- A hinge pin that joins the end of a driving bar to a 6 mm cross shaft in a force-feedback linkage.
- Datum: the flat on the shaft, which is 4.7 mm thick there and has an M3 × 0.5 through-thread.
- The bar's eye lies from 1.6 to 10.6 mm above the flat. It holds two ball bearings, 4 × 11 × 4, whose inner rings have 6.4 mm lands.
- A spacer fills the 1.6 mm below the eye; a wave washer above it needs a 0.5 mm gap.
- The bar pulls or pushes with up to 260 N, square to the pin, when someone shoves the handle.
- It swings freely for years, without play, and must not unscrew.
- It is tightened from the end away from the shaft.
- 60 a year.

The 260 N acts at the eye's middle, 6.1 mm above the flat, so the pin bends with 1.6 N m. A 4 mm journal carries that at about 250 MPa. The thread's relief is only 2.3 mm across and would see some 1,300 MPa if it took the bending alone. The journal therefore ends in a shoulder that is pulled tight on the flat, and the thread only clamps. I turn the pin from 42CrMo4 and nickel it.

The journal is 11.1 mm long: spacer, eye and the washer's gap together. The 5.6 mm head thus stops at the right height and sets the preload by itself. It is smaller than the 6.4 mm land, so it presses only on the inner ring through the washer.

The thread is 4.6 mm long and stays within the shaft. A plain 4 mm stub stands on the head and ends 8.5 mm above the head's underside, with a 1 mm screwdriver slot in its end. Thread-locker keeps the pin in.

The part in FreeCAD (millimetres):

```python
"""Stud pin."""

import math
import FreeCAD as App
import Part
from FreeCAD import Vector

F694 = (4, 11, 4, 12.5, 1, 6.4)
WAVE_GAP = 0.5
SHAFT_FLAT = 1.7
FINE_PITCH = 0.5
RELIEF_W = 0.9
RELIEF_DEPTH = 0.35
EYE_NEAR = 3.3
EYE_T = 9
PIN_THREAD, PIN_HEAD, PIN_HEAD_H, PIN_STUD, PIN_STUD_H = 4.6, 5.6, 1.5, 4, 8.5


def lathe(profile):
    """Revolves corners (radius, z) about Z."""
    points = [Vector(r, 0, z) for r, z in profile]
    face = Part.Face(Part.makePolygon(points + points[:1]))
    return face.revolve(Vector(0, 0, 0), Vector(0, 0, 1), 360)


def fine_thread(d, shoulder, tip):
    """Corners (radius, z) of a threaded end, from its shoulder through the relief to the chamfer at its tip."""
    way, root = math.copysign(1, tip - shoulder), d / 2 - RELIEF_DEPTH
    return [(root, shoulder), (root, shoulder + way * RELIEF_W), (d / 2, shoulder + way * RELIEF_W), (d / 2, tip - way * FINE_PITCH), (d / 2 - FINE_PITCH, tip)]


PIN_JOURNAL = EYE_NEAR - SHAFT_FLAT + EYE_T + WAVE_GAP
PIN_LENGTH = PIN_JOURNAL + PIN_THREAD


def pin_profile(stud):
    """The head's underside is z = 0; the journal's shoulder seats on the cross shaft's flat."""
    head = [(PIN_HEAD / 2, PIN_HEAD_H), (PIN_STUD / 2, PIN_HEAD_H), (PIN_STUD / 2, stud), (0, stud)] if stud else [(PIN_HEAD / 2, PIN_HEAD_H), (0, PIN_HEAD_H)]
    return [(0, -PIN_LENGTH), *fine_thread(3, -PIN_JOURNAL, -PIN_LENGTH)[::-1], (F694[0] / 2, -PIN_JOURNAL), (F694[0] / 2, 0), (PIN_HEAD / 2, 0), *head]


SLOT_W, SLOT_DEPTH = 1, 0.8
stud = PIN_STUD_H

top = stud or PIN_HEAD_H
pin = lathe(pin_profile(stud))
slot = Part.makeBox(SLOT_W, 2 * PIN_HEAD, SLOT_DEPTH, Vector(-SLOT_W / 2, -PIN_HEAD, top - SLOT_DEPTH))

result = pin.cut(slot)
Part.show(result)
```
